On each side of a 300 kg carrier, a drive wheel and a caster share the weight through an arm that rocks on a cross pin. Design that arm. Sizes in mm from the pin's axis.

- Pin: ground press seat of 22.08 diameter, in bearings whose seats begin 28 to either side of the arm's middle plane.
- Front: a steel pad, 80 × 80 × 8, its top 46 above the axis and centred 130 ahead. Beneath it hangs a gearbox 76 long.
- Rear: a like pad, top 28 above, centred 170 behind. The caster's wheels sweep a circle of 130 below it.
- The pads can be cut to suit the arm.
- Two polyurethane buffers of 30 diameter, tops 32 below the axis, 66 ahead and 83 behind. They must stop the arm at 3° each way and be loaded evenly.
- Wheel load up to 1,500 N, acting 70 to one side of the arm; caster load up to 1,000 N.

400 a year.

Pin, pads and buffers all lie in one upright plane, so a flat profile can join them. I cut it by laser from 15 mm S355, which welds well to the pads.

At each end a 30 mm tenon stands 6 mm into a slot in the pad and places it for welding. The pin's hole is reamed to 22 mm only after welding, so distortion doesn't spoil the press fit.

The underside rises at 3° both ways from below the pin. At either end of its rock the arm then lies flat on a buffer instead of biting its edge.

Behind the gearbox the arm has to step up over it, which leaves a neck about 35 mm deep. The wheel's offset twists this neck: 1,500 × 70 = 105 N m, and 105,000 / (0.25 × 35 × 15²) = 53 MPa of shear. That is low for S355 and leaves room for bending and shocks. The neck's inner corner has a 6 mm radius.

The part in CadQuery (millimetres):

```python
"""Rocker arm. About its pivot, which lies nearer the drive wheel and so loads it more: the gearbox hangs under the front end, the caster under the rear.."""

import math
import cadquery as cq

CLEARANCE, BASE_T = 25, 8
FLOOR = CLEARANCE + BASE_T
WHEEL_D = 160
AXLE = WHEEL_D / 2
ROCKER_Y = 130
REAR_CASTER_Y = 300
ROCK = 3
ARM_T, TENON = 15, 30
MOUNT_PAD_T = 8
CASTER_H = 100
PIVOT_D = 22
BUFFER_D = 30
BUFFER_H = 15
ROCKER_BUFFERS = (83, -66)
CUBE = 76


def sole(y):
    """A corner of an arm's underside, which rises each way so that it lands flat on a buffer."""
    lean = math.radians(ROCK)
    return y, (FLOOR + BUFFER_H - AXLE) / math.cos(lean) + abs(y) * math.tan(lean)


gear, caster = CUBE / 2 + MOUNT_PAD_T, CASTER_H + MOUNT_PAD_T - AXLE
nose, tail = -ROCKER_Y - 36, REAR_CASTER_Y - ROCKER_Y + 36
heel, toe = ROCKER_BUFFERS[0] + BUFFER_D / 2 + 2, ROCKER_BUFFERS[1] - BUFFER_D / 2 - 2

# corners (y, z), or (y, z, radius) where one is rounded
corners = [(nose, gear), (toe, gear, 6), (*sole(toe), 2), sole(0), sole(heel), (heel + 20, caster, 8), (tail, caster),
           (tail, caster + 14, 4), (heel + 20, 58, 30), (35, 34, 30), (-30, 34, 30), (toe + 18, 86, 20), (nose, gear + 20, 4)]

arm = cq.Workplane("YZ").polyline([c[:2] for c in corners]).close().extrude(ARM_T / 2, both=True)
for corner in corners:
    if len(corner) > 2:
        y, z, radius = corner
        arm = arm.edges("|X").edges(cq.selectors.NearestToPointSelector((0, y, z))).fillet(radius)

tenons = (
    cq.Workplane("YZ")
    .pushPoints([(-ROCKER_Y, gear), (REAR_CASTER_Y - ROCKER_Y, caster)])
    .rect(TENON, 12)
    .extrude(ARM_T / 2, both=True)
)
pivot = cq.Workplane("YZ").circle(PIVOT_D / 2).extrude(ARM_T, both=True)

result = arm.union(tenons).cut(pivot)
```
